- Upper deck of a drone's frame, 100 a year. Datum: its centre, nose toward -y.
- Four arm clamps below, centred at (±36.2, ±127.5), turned 30° to x. Each has four M3 threads, 14 mm apart along the arm and 24 across. An M4 clamp screw with a 7 mm head, 10.4 mm off each arm's axis, to the left as one looks outward along the arm, is tightened from above.
- Each arm puts up to 440 N into the plate, in its plane.
- Side rails: M3 nuts at x = ±44.5, y = ±20, ±56, ±94. Posts: M3 at (±32, ±147).
- On top: computer, M2.5 at 58 x 49 about y = -78; radio, 40 x 20 about y = 70; four dampers for 6 mm holes in 2 mm sheet at (±20, ±36).
- Leads rise at x = ±32 to ±35 near y = 0, and at x = 0 to 6, y = -146 to -140. Cooling air goes down near the tail, and so do two aerial leads, at x = ±8 near y = 123.
- Room: half-width 50 in the waist, 58 at y = ±124, 37 at ±160.

Each clamp's 440 N spreads over four screws: 110 N on 3 x 2 mm is 18 MPa in the holes. A 2 mm phenolic laminate bears that, and 2 mm is also what the dampers grip. A flat plate full of holes is quick to rout, with no tool to pay for.

The outline follows the room: 320 mm long, 109 wide at the clamps and 98 in the waist.

The clamp screws get 7.6 mm holes, so their heads pass through and bear on the clamps themselves. A clamp can then be tightened or undone with the deck in place. Two slots of 7 x 21 mm at x = ±33 let the leads up from below. A 26 x 50 mm window near the tail takes the air down, and one of 30 x 20 mm at the nose passes the front leads. Every window has round corners.

CAD program (FreeCAD, mm):

```python
"""Upper plate, seen from above; z = 0 is its underside."""

import FreeCAD as App
import Part
from FreeCAD import Vector

ROTOR_X, ROTOR_Y = 335, 300
ARM_Z, ARM_SWEEP = 263, 30                       # the arms' height over the ground, which has no effect here; their angle to the x axis
CORNERS = [(1, -1), (1, 1), (-1, 1), (-1, -1)]   # signs of x and y at arms 1 to 4; the nose is at -y
BLOCK_REACH = 345                                # middle of the arm's clamp to rotor axis
CLEAR = {2.5: 2.7, 3: 3.2, 4: 4.3}       # close clearance holes
PINCH_HEAD_HOLE = 7.6
PLATE_T = 2
PLATE_EDGE = [(33.5, 160), (54.5, 123.6), (54.5, 116), (49, 96)]   # one quarter of the outline
PLATE_R = 3
BLOCK_HOLES = [(x, y) for x in (-7, 7) for y in (-12, 12)]
PINCH_Y = 10.4
CANOPY_POSTS = [(sx * 32, sy * 147) for sx, sy in CORNERS]
RAIL_NUT_X = 44.5
RAIL_UPPER = (-94, -56, -20, 20, 56, 94)
DUCT_X, DUCT_W, DUCT_L = 33, 7, 21               # cable ways in the upper plate
DECK_WINDOWS = [(128, 26, 50), (-146, 30, 20)]   # y, width, length: the deck's air comes down by the first
BENT_HOLE = 3.8
DAMPER_HOLE = 6
DAMPERS = [(sx * 20, sy * 36) for sx, sy in CORNERS]
COMPUTER_Y = -78
COMPUTER_HOLES = [(sx * 29, sy * 24.5) for sx, sy in CORNERS]   # M2.5 at 58 x 49
RADIO_Y = 70
RADIO_HOLES = [(sx * 20, sy * 10) for sx, sy in CORNERS]


def arm_frame(k, reach, z=ARM_Z):
    """On arm k, `reach` inside its rotor axis, with x outward."""
    sx, sy = CORNERS[k]
    heading = sy * (ARM_SWEEP if sx > 0 else 180 - ARM_SWEEP)
    rotor = App.Placement(Vector(sx * ROTOR_X, sy * ROTOR_Y, z), App.Rotation(Vector(0, 0, 1), heading))
    return rotor * App.Placement(Vector(-reach, 0, 0), App.Rotation())


def on_rails(places):
    return [(x, y) for x in (RAIL_NUT_X, -RAIL_NUT_X) for y in places]


def on_block(block, x, y):
    point = block.multVec(Vector(x, y, 0))
    return point.x, point.y


ARMS = range(4)
BLOCK = [arm_frame(k, BLOCK_REACH) for k in ARMS]
BLOCK_SCREWS = [on_block(block, x, y) for block in BLOCK for x, y in BLOCK_HOLES]
PINCH_SCREWS = [on_block(block, 0, PINCH_Y) for block in BLOCK]
FRAME_SCREWS = BLOCK_SCREWS + CANOPY_POSTS


def mirrored(half):
    return [(-x, y) for x, y in reversed(half)]


def round_corners(prism, radius):
    """Fillet the upright edges of a prism as thick as the plate."""
    return prism.makeFillet(radius, [e for e in prism.Edges if e.BoundBox.ZLength > PLATE_T / 2])


def holes(places, diameter):
    return [Part.makeCylinder(diameter / 2, PLATE_T, Vector(x, y, 0)) for x, y in places]


def window(x, y, width, length, radius):
    box = Part.makeBox(width, length, PLATE_T, Vector(x - width / 2, y - length / 2, 0))
    return round_corners(box, radius)


def plate_blank():
    """The outline, and the holes for the M3 screws of clamps and posts."""
    half = [(x, -y) for x, y in PLATE_EDGE] + PLATE_EDGE[::-1]
    points = [Vector(x, y, 0) for x, y in half + mirrored(half)]
    outline = Part.Face(Part.makePolygon(points + points[:1]))
    blank = round_corners(outline.extrude(Vector(0, 0, PLATE_T)), PLATE_R)
    return blank.cut(holes(FRAME_SCREWS, CLEAR[3]))


openings = holes([(x, y + COMPUTER_Y) for x, y in COMPUTER_HOLES] + [(x, y + RADIO_Y) for x, y in RADIO_HOLES], CLEAR[2.5])
openings += holes(on_rails(RAIL_UPPER), BENT_HOLE)
openings += holes(DAMPERS, DAMPER_HOLE)
openings += [window(x, 0, DUCT_W, DUCT_L, PLATE_R) for x in (-DUCT_X, DUCT_X)]
openings += holes(PINCH_SCREWS, PINCH_HEAD_HOLE)
openings += [window(0, y, width, length, 2 * PLATE_R) for y, width, length in DECK_WINDOWS]

plate = plate_blank().cut(openings)

result = plate
Part.show(result)
```
